A thin aluminium can, 80 mm outside with a 1.5 mm wall, covers a 52 mm motor on a water cannon and needs a permanent base by which fitters can unscrew it. The base seats through a 1 mm rubber gasket on an 86 mm square rim with 4 mm corner radii, whose pocket is 78 mm square with 20 mm corner radii, and M4 threads stand at the corners of a 73 mm square about the can's axis. The motor stands 9 mm off that axis, and beside it a circuit board's bracket reaches 37.5 mm from the axis; can and base are lowered over both. It must keep out rain and hose water outdoors, carries only gasket pressure and knocks, and is needed 600 times a year.

With no shape beyond a flat outline, this is a laser-cut plate. Aluminium 5052-H32 welds to the can and resists weather; the plate is tumbled to break its edges, and painted after welding.

It follows the 86 mm rim with 4 mm corner radii. The opening is 77 mm, equal to the can's inside, so the wall stands fully on the plate and the motor and the board's bracket still pass, the bracket with 1 mm to spare. Outside the can, 3 mm of plate remains at the middle of each side for the weld.

A thickness of 3 mm gives the 1.5 mm can a stiffer base on the gasket. The four 4.5 mm holes lie in the corners, where a 7 mm screw head clears the can by about 8 mm.

The part in CadQuery (millimetres):

```python
"""Cover flange."""

import cadquery as cq

CLEAR = {3: 3.4, 4: 4.5, 5: 5.5, 6: 6.6, 8: 9.0, 16: 18.0}
BLOCK = 86
BLOCK_R = 4
COVER_PITCH = 73
DRIVE_SCREW = 4
COVER_D = 80
COVER_T = 1.5
COVER_FLANGE_T = 3

result = (
    cq.Workplane("XY")
    .rect(BLOCK, BLOCK)
    .extrude(COVER_FLANGE_T)
    .edges("|Z")
    .fillet(BLOCK_R)
    .faces(">Z")
    .workplane(origin=(0, 0, COVER_FLANGE_T))
    .hole(COVER_D - 2 * COVER_T)
    .faces(">Z")
    .workplane(origin=(0, 0, COVER_FLANGE_T))
    .rarray(COVER_PITCH, COVER_PITCH, 2, 2)
    .hole(CLEAR[DRIVE_SCREW])
)
```
